Each of a robot arm's three joints has a frameless motor, and its rotor needs a carrier on the reducer's input shaft. That makes 90 a year.

Datum is the shaft's end face. The shaft is 27 mm outside (h7), with a 14 mm bore and six M3 threads on a 20.5 mm circle, 4.5 mm deep. The rotor is a ring, 26 mm bore, 33.8 outside and 9 long, and must sit from 1.5 to 10.5 mm beyond the datum. The stator round it has a 34.6 mm bore, and the carrier with its rotor must come out through that.

A cable tube of 13.2 mm runs through the middle at another speed. So does a hub that begins 13 mm beyond the datum. Torque is 0.3 N m, speed up to 4,800 rpm.

The air gap is only 0.4 mm, so running true decides the shape. I turn the carrier from 6061 bar. A recess 1.5 mm deep centres it on the shaft's 27 mm rim, and the rotor's seat is 25.96 mm, which leaves a thin film for adhesive. At 0.3 N m the bond sees about 0.03 MPa.

A collar 32 mm across stops the rotor at the right depth and still passes the stator's bore. The carrier's own bore is 14 mm, like the shaft's, and clears the cable tube by 0.4 mm all round.

Three M3 screws use every second thread. Their 3.2 mm holes leave about 1.1 mm of wall to the rotor's seat, enough for this torque. The body ends 10.5 mm beyond the datum; with button heads it reaches 12.2, short of the hub at 13.

The part in FreeCAD (millimetres):

```python
"""Rotor carrier. From its end toward the reducer, on z = 0, down through the rotor. The datum, the shaft's end face, is at z = -1.5, and beyond it means toward -z."""

import math
import FreeCAD as App
import Part
from FreeCAD import Vector

CARRIER_L = 12
ROTOR_L = 9
UP = Vector(0, 0, 1)


def sin(a):
    return math.sin(math.radians(a))


def cos(a):
    return math.cos(math.radians(a))


def ring(d, count, start=0):
    return [(d / 2 * cos(start + 360 * k / count), d / 2 * sin(start + 360 * k / count)) for k in range(count)]


def holes(d, depth, points, z):
    return [Part.makeCylinder(d / 2, depth, Vector(x, y, z), UP) for x, y in points]


def outline(points):
    """A face from corners (u, v)."""
    corners = [Vector(u, 0, v) for u, v in points]
    return Part.Face(Part.makePolygon(corners + corners[:1]))


def turned(profile):
    return outline(profile).revolve(Vector(0, 0, 0), UP, 360)


REDUCER_BORE = 14  # free bore for cables
REDUCER_IND = 27  # input end diameter, h7
REDUCER_IPCD = 20.5  # input bolt circle
INPUT_BOLTS = ring(REDUCER_IPCD, 3, 22.5)

r, collar = 13 - 0.02, CARRIER_L - ROTOR_L
carrier = turned([
    (REDUCER_IND / 2 + 0.02, 0),
    (16, 0),
    (16, -collar),
    (r, -collar),
    (r, 0.5 - CARRIER_L),
    (r - 0.5, -CARRIER_L),
    (REDUCER_BORE / 2, -CARRIER_L),
    (REDUCER_BORE / 2, -1.5),
    (REDUCER_IND / 2 + 0.02, -1.5),
])
carrier = carrier.cut(holes(3.2, CARRIER_L, INPUT_BOLTS, -CARRIER_L))

result = carrier
Part.show(result)
```
